In the tower of a tiny servo, an acetal journal 4.0 mm across turns at up to 143 rpm and presses sideways with up to about 40 N when stalled against a stop; it needs a bearing that runs free from -10 to 50 °C in damp air. The bearing goes into a nylon seat 6.7 mm across and 1.4 deep, entered from its open end, past two ribs that run the seat's full depth: 20 degrees wide, inner radius 2.55 mm, centred 62 degrees either side of one direction. The journal's 4.9 mm collar runs 0.04 mm from the seat's open end, and 300,000 bearings are needed each year.

The load is mild: 40 N on 4.0 x 1.3 mm is 8 MPa. A plain nylon ring carries that, and nylon against the acetal journal avoids rubbing like on like. It is injection moulded.

The outside is 6.72 mm, 0.02 tight in its seat, with a 0.2 mm bevel on the leading edge. The bore is 4.1 mm; pressing closes its play from 0.10 to about 0.09. Damp swells ring and tower alike, and so opens the bore. Nylon that dries out shrinks by about 0.7%, which takes 0.03 of the play and leaves 0.06; in heat the journal outgrows the bore by less than 0.01.

The ribs would block a full ring, so two notches 24 degrees wide let them through. At the leading end they flare to 40 degrees, so the ring turns itself into line as it is pushed in.

On the collar's side the outer part is set back 0.25 mm, leaving a 4.9 mm thrust face. The three gates sit in that step, where their scars can't rub.

CAD program (build123d, mm):

```python
"""Output bush. Pressed into the tower. Its notches are flared to find the stop ribs, and its gates lie sunk outside the thrust face.

Drawn with its leading end up. Z = 0 is the step with the gates; the thrust face, level with the seat's open end, is at Z = -0.25.
The ribs lie 62 degrees either side of +X."""

from math import cos, radians, sin
from build123d import *

PLAY = 0.05
LEAD_IN = 0.2
TOWER_D = 7.9
STOP_ANGLE = 90
LUG_ANGLE = 36
STOP_RIB_ANGLE = 20
STOP_RIB_R = 2.55
STOP_RIB_AT = 180 - STOP_ANGLE - (LUG_ANGLE + STOP_RIB_ANGLE) / 2
BUSH_SEAT_D, BUSH_H, BUSH_PLAY, BUSH_PRESS = 6.7, 1.4, 0.1, 0.02  # the press closes the play to 0.09
NOTCH_ANGLE, NOTCH_MOUTH_ANGLE = STOP_RIB_ANGLE + 4, STOP_RIB_ANGLE + 20
GATE_WELL_DEPTH = 0.25
JOURNAL_D = 4.0
COLLAR_D = 4.9
UP = (Align.CENTER, Align.CENTER, Align.MIN)
DOWN = (Align.CENTER, Align.CENTER, Align.MAX)


def level(z):
    return Plane.XY.offset(z)


def polar(r, angle):
    return r * cos(angle), r * sin(angle)


def sectors(inner_r, outer_r, width, directions, z):
    """Pieces of a ring about the origin, each width degrees wide."""
    with BuildSketch(level(z)) as sketch:
        for direction in directions:
            angles = [radians(direction + k * width / 2) for k in (-1, 0, 1)]
            with BuildLine():
                inner = ThreePointArc(*[polar(inner_r, a) for a in angles])
                outer = ThreePointArc(*[polar(outer_r, a) for a in angles])
                Line(inner @ 0, outer @ 0)
                Line(inner @ 1, outer @ 1)
            make_face()
    return sketch.sketch


def facing(x, z, way):
    """The plane of a hole's mouth at that X and height, which looks up (1) or down (-1)."""
    return Plane((x, 0, z), z_dir=(0, 0, way))


ribs, notch_r = (STOP_RIB_AT, -STOP_RIB_AT), STOP_RIB_R - PLAY
with BuildPart() as bush:
    Cylinder((BUSH_SEAT_D + BUSH_PRESS) / 2, BUSH_H - GATE_WELL_DEPTH, align=UP)
    chamfer(bush.edges().group_by(Axis.Z)[-1], LEAD_IN)
    Cylinder(COLLAR_D / 2, GATE_WELL_DEPTH, align=DOWN)
    with Locations(facing(0, -GATE_WELL_DEPTH, -1)):
        CounterSinkHole((JOURNAL_D + BUSH_PLAY) / 2, JOURNAL_D / 2 + 0.15, BUSH_H, 90)
    for rib in ribs:
        heights = ((NOTCH_ANGLE, 0), (NOTCH_ANGLE, BUSH_H / 2), (NOTCH_MOUTH_ANGLE, BUSH_H - GATE_WELL_DEPTH))
        loft([sectors(notch_r, TOWER_D / 2, angle, [rib], z) for angle, z in heights], ruled=True, mode=Mode.SUBTRACT)

result = bush.part
```
